A burette's motor head has a housing split through the spindle's axis. This part closes its front above a window. Heights are from the head's foot.
- Window: ends at 55 mm, 63 mm across. A lip inside it, 60.4 mm across, rises to 56.2.
- Rear shell's edge: 63 mm wide up to 183 mm, then 42 mm wide up to 245. The inner half of its 2.5 mm wall is cut back by 1.3 mm from 86 to 164 and from 186 to 245.
- Its screw holes: 3.2 mm, at 78 and 172 mm, 24 mm either side. The 2.9 mm screws reach 7 mm past the split.
- Drive chassis: 57 mm across, from 113 to 122.5 mm. Both shells hold it down against 80 N, at stall 278 N.
- A guide shoe travels up to 235 mm and reaches 16.8 mm forward. Its rod ends at 241.5.
- Indoors, 4 to 40 °C, wiped clean. 2,000 a year.

This cover also holds down the drive. I mould it in ABS with 2.5 mm walls, drawn straight forward, which suits a half shell that is only wiped.

Its outside follows the rear shell: a barrel of 31.5 mm radius, then a turret of 21 mm. The turret's inside radius of 18.5 mm leaves the guide shoe 1.7 mm.

A ledge above the chassis laps its edge by 1.1 mm along 67 mm of arc. If it took the whole stall load, the pressure would be 278 / 74 = 3.8 MPa. A second ledge lies under the chassis.

Four bosses, 6.6 mm across, take the screws from behind, so none shows in front. Short ribs tie them to the wall. Tongues 1.2 mm long enter the rear shell's cut-back edge and keep the two walls in line. The lower edge is cut away inside, so the window's lip tucks behind it.

The model, in build123d:

```python
"""Front shell."""

from functools import cache
from math import radians, tan
from build123d import *

DRAFT = 1
SLOPE = tan(radians(DRAFT))
UP = (Align.CENTER, Align.CENTER, Align.MIN)
PILOT = 2.3
BODY_R, WALL = 31.5, 2.5
AXIS_Z = 28
FLOOR_Z = 39
DECK_Z = 52
STROKE = 90
OVERRUN = 2
LUG_R = 31
LUG_W = 20
LUG_H = 3.5
FOOT_R = 29
FOOT_IN = 26.4
FOOT_H = 7
WINDOW_H, STEP_Z, HEAD_H, TURRET_R, SPINE_Y, SPINE_CORNER, SPINE_Z, SPINE_SWEEP = 55, 183, 245, 21, 48.5, 13, 103, 50
LAP, LAPS = 1.2, [(86, 164), (STEP_Z + 3, HEAD_H)]  # the shells overlap at their seams
SHELL_SCREWS = [(x, z) for x in (-24, 24) for z in (78, 172)]
PISTON_H = 18
WAVE_H = 1
COVER_Z = FLOOR_Z + PISTON_H + STROKE + OVERRUN - DECK_Z
NUT_Z = COVER_Z + WALL + WAVE_H
NUT_H = 19.5
CHASSIS_Z = NUT_Z + NUT_H + WALL
CHASSIS_H = 9.5
LEDGE_R, LEDGE_T = 27.3, 2


def outline(points, plane=Plane.XY):
    """A polygon; a third number rounds that corner."""
    with BuildSketch(plane) as sketch:
        Polygon(*[p[:2] for p in points], align=None)
        for x, y, radius in (p for p in points if len(p) == 3):
            fillet(sketch.vertices().sort_by_distance((x, y, 0))[0], radius)
    return sketch.sketch


def revolved(profile):
    """A profile of (radius, height) turned about z."""
    with BuildPart() as body:
        revolve(outline(profile, Plane.XZ), Axis.Z)
    return body.part


def rod(d, start, end, at=(0, 0), draft=0.0):
    """An upright round; with draft it narrows from start to end."""
    r = d / 2
    return Pos(*at) * revolved([(0, start), (r, start), (r - abs(end - start) * tan(radians(draft)), end), (0, end)])


def toward(way, at=(0, 0, AXIS_Z)):
    """Puts a piece's z along a level direction."""
    return Pos(at) * {"-y": Rot(90, 0, 0), "+y": Rot(-90, 0, 0), "+x": Rot(0, 90, 0), "-x": Rot(0, -90, 0)}[way]


def tube(d, wall, length):
    with BuildPart() as piece:
        Cylinder(d / 2, length, align=UP)
        Cylinder(d / 2 - wall, length, align=UP, mode=Mode.SUBTRACT)
    return piece.part


@cache
def head_body(inset):
    """Barrel, turret and spine, less inset all round. The seam is y = 0, and roofs and sides fall away from it."""
    half, back, top = TURRET_R - inset, SPINE_Y - inset, HEAD_H - inset
    r, step = BODY_R - inset, STEP_Z - inset
    barrel = revolved([(0, FOOT_H + inset), (r - WALL, FOOT_H + inset), (r, FOOT_H + inset + 0.5), (r, step, 1.5 - inset / 2), (0, step + 3 * SLOPE * r)])
    with BuildPart() as turret:
        with BuildSketch(Plane.YZ):
            with BuildLine():
                arc = CenterArc((SPINE_Y - SPINE_SWEEP, SPINE_Z), SPINE_SWEEP - inset, 0, -90)
                Polyline(arc @ 1, ((arc @ 1).X, top + 5), (back, top + 5), arc @ 0)
            make_face()
        extrude(amount=half + 1, both=True)
        extrude(outline([(s * (half - y * SLOPE), y) for s, y in ((1, -5), (1, 60), (-1, 60), (-1, -5))]), HEAD_H + 10, dir=(0, 0, 1), mode=Mode.INTERSECT)
        fillet([e for e in turret.edges() if e.center().Y > 26 and abs(e.center().X) > 1], SPINE_CORNER - inset)
        split(bisect_by=Plane.XZ, keep=Keep.BOTTOM)
        add(rod(2 * half, STEP_Z - 10, top + 5) & slab(-60, 0, z1=top + 5))
        extrude(outline([(-50, 0), (50, 0), (50, top - 50 * SLOPE), (0, top), (-50, top - 50 * SLOPE)], Plane.YZ), 50, both=True, mode=Mode.INTERSECT)
        if not inset:
            fillet([e for e in turret.edges() if e.bounding_box().min.Z > top - 2 and abs(e.center().Y) > 1], 1)
    with BuildPart() as body:
        add([barrel, turret.part])
    return body.part


def slab(y0, y1, z0=-1, z1=HEAD_H + 1):
    return Solid.make_box(100, y1 - y0, z1 - z0, Plane((-50, y0, z0)))


@cache
def housing():
    """The whole skin, with the bayonet's foot."""
    with BuildPart() as skin:
        add(head_body(0))
        add(rod(2 * FOOT_R, 0, FOOT_H))
        with BuildSketch():
            Rectangle(2 * BODY_R, LUG_W)
            Circle(LUG_R, mode=Mode.INTERSECT)
        extrude(amount=LUG_H)
        add([head_body(WALL), rod(2 * FOOT_IN, 0, FOOT_H + WALL)], mode=Mode.SUBTRACT)
    return skin.part


def inward(side, bosses):
    """Bosses and ribs that grow along y from one shell's wall, trimmed within that wall."""
    with BuildPart() as trimmed:
        add(bosses)
        add(head_body(WALL / 4) & (slab(0, 60) if side > 0 else slab(-60, 0)), mode=Mode.INTERSECT)
    return trimmed.part


def rib(x, z, wide, high, start, side):
    """A drafted rib along y, from its free end to the wall."""
    with BuildPart() as piece:
        with BuildSketch(Plane.XZ.offset(-start)):
            with Locations((x, z)):
                Rectangle(wide, high)
        extrude(amount=-side * 22, taper=-0.5)
    return piece.part


def ledges():
    """The chassis lies between them, and gives the upper one the piston's thrust."""
    with BuildPart() as rings:
        for z in (CHASSIS_Z, CHASSIS_Z - CHASSIS_H - LEDGE_T - 0.2):
            add(Pos(0, 0, z) * tube(2 * BODY_R - WALL, BODY_R - WALL / 2 - LEDGE_R, LEDGE_T))
    return rings.part


def along_y(x, z, d, start, end, draft=0.0):
    return toward("+y", (x, 0, z)) * rod(d, start, end, draft=draft)


with BuildPart() as shell:
    add(housing() & slab(-60, 0, WINDOW_H))
    add(rod(2 * BODY_R - WALL, WINDOW_H, WINDOW_H + LAP + 0.1), mode=Mode.SUBTRACT)
    add([(head_body(WALL / 2) - head_body(WALL)) & slab(0, LAP, *span) for span in LAPS])
    add(inward(-1, [along_y(x, z, 6.6, -24, 0, 0.5) for x, z in SHELL_SCREWS] + [rib(x * 1.18, z, 5, 1.4, 0, -1) for x, z in SHELL_SCREWS] + [ledges() & slab(-60, -10)]))
    add([along_y(x, z, PILOT + 0.1, 0, -15.5, 0.6) for x, z in SHELL_SCREWS], mode=Mode.SUBTRACT)

result = shell.part
```
